A robot's gripper takes hot castings out of a die casting machine. This finger is bolted to one of its two swinging jaws; 800 are needed a year.

Look at the jaw from outside, with the casting to the right.

- Jaw bar: flat face 38 mm wide, with two M10 threads on its centre line. The second lies 34 mm below the first.
- With the jaws closed, this face is 72 mm from the gripper's middle plane. The finger lies on it.
- The finger's end must reach at least 145 mm to the right of the threads, and its holding face must come there to 30 to 36 mm from the middle plane.
- The jaw swings outward by about 20° to open.
- Force at the end: up to 270 N, pressing outward on the finger.
- Heat from the casting, release agent, knocks.

From 72 mm the finger has to come in by about 39 mm. A bend of 18° over a 123.5 mm end does that: the holding face ends 33 mm from the middle plane, 161 mm beyond the screws. One bend in laser-cut plate is enough, so no welding or milling is needed.

The plate is S235, 10 mm thick and 68 mm wide, with a 16 mm inside radius that this steel bends without cracking. The force pulls the finger off the bar, so the weakest section runs through the two screw holes: 270 N × 161 mm on 737 mm³ gives 59 MPa. That leaves plenty for knocks and for a casting that rests on the finger.

Two 11 mm holes take the M10 screws. A tongue runs 29 mm back past the bar, and a 32 mm square tab stands out from the lower edge near the end. The steel is blackened, since paint would burn off.

The part in OpenSCAD (millimetres):

```openscad
// Rear finger, the mirror image of the front jaw's finger.
//
// Seen from outside the jaw, x points right to the casting, y up and z away from the bar.
// The origin lies on the bar's face, on the centre line of the threads, 69 mm above the first one.

$fn = 96;
eps = 0.01;

CLEAR_10 = 11;
FINGER_T = 10;
FINGER_FLAT = 58;
FINGER_TIP = 123.5;
FINGER_R = 16;
FINGER_ANGLE = 18;

BAR_W = 38;
FINGER_SCREWS = [[0, 69], [0, 103]];
FINGER_EDGES = [52, 120];
BEND_X = FINGER_FLAT - BAR_W / 2;

function unit(v) = v / norm(v);

// The arc of radius r that rounds corner p between its neighbours.
function corner_arc(before, p, after, r) =
    let (
        a = unit(before - p),
        b = unit(after - p),
        half = acos(a * b) / 2,
        centre = p + unit(a + b) * r / sin(half),
        start = p + a * r / tan(half) - centre,
        from = atan2(start[1], start[0]),
        sweep = sign(cross(b, a)) * (180 - 2 * half),
        steps = ceil($fn * abs(sweep) / 360)
    )
    [for (i = [0:steps]) centre + r * [cos(from + sweep * i / steps), sin(from + sweep * i / steps)]];

function xy(p) = [p[0], p[1]];

// A face through corners [u, v] or [u, v, radius].
module rounded_polygon(points) {
    n = len(points);
    polygon([
        for (i = [0:n - 1])
            each len(points[i]) == 2
                ? [points[i]]
                : corner_arc(xy(points[(i + n - 1) % n]), xy(points[i]), xy(points[(i + 1) % n]), points[i][2])
    ]);
}

module finger_root() {
    difference() {
        rounded_polygon([
            [-BAR_W / 2, FINGER_EDGES[0], 4],
            [BEND_X + eps, FINGER_EDGES[0]],
            [BEND_X + eps, FINGER_EDGES[1]],
            [-48, FINGER_EDGES[1] - 4, 8],
            [-48, 92, 8],
            [-BAR_W / 2, 92, 5]
        ]);
        for (p = FINGER_SCREWS)
            translate(p) circle(d = CLEAR_10);
    }
}

module finger_end() {
    difference() {
        rounded_polygon([
            [-eps, FINGER_EDGES[0]],
            [FINGER_TIP, FINGER_EDGES[0], 4],
            [FINGER_TIP, FINGER_EDGES[1], 4],
            [112, FINGER_EDGES[1], 5],
            [112, 152, 5],
            [80, 152, 5],
            [80, FINGER_EDGES[1], 5],
            [-eps, FINGER_EDGES[1]]
        ]);
        for (p = FINGER_SCREWS)
            translate([48, p[1]]) circle(d = 15);
    }
}

module front_finger() {
    linear_extrude(FINGER_T) finger_root();
    translate([BEND_X, 0, -FINGER_R]) {
        rotate([-90, 0, 0])
            rotate([0, 0, -90])
                rotate_extrude(angle = FINGER_ANGLE, $fn = 360)
                    translate([FINGER_R, FINGER_EDGES[0]])
                        square([FINGER_T, FINGER_EDGES[1] - FINGER_EDGES[0]]);
        rotate([0, FINGER_ANGLE, 0])
            translate([0, 0, FINGER_R])
                linear_extrude(FINGER_T) finger_end();
    }
}

mirror([0, 1, 0]) front_finger();
```
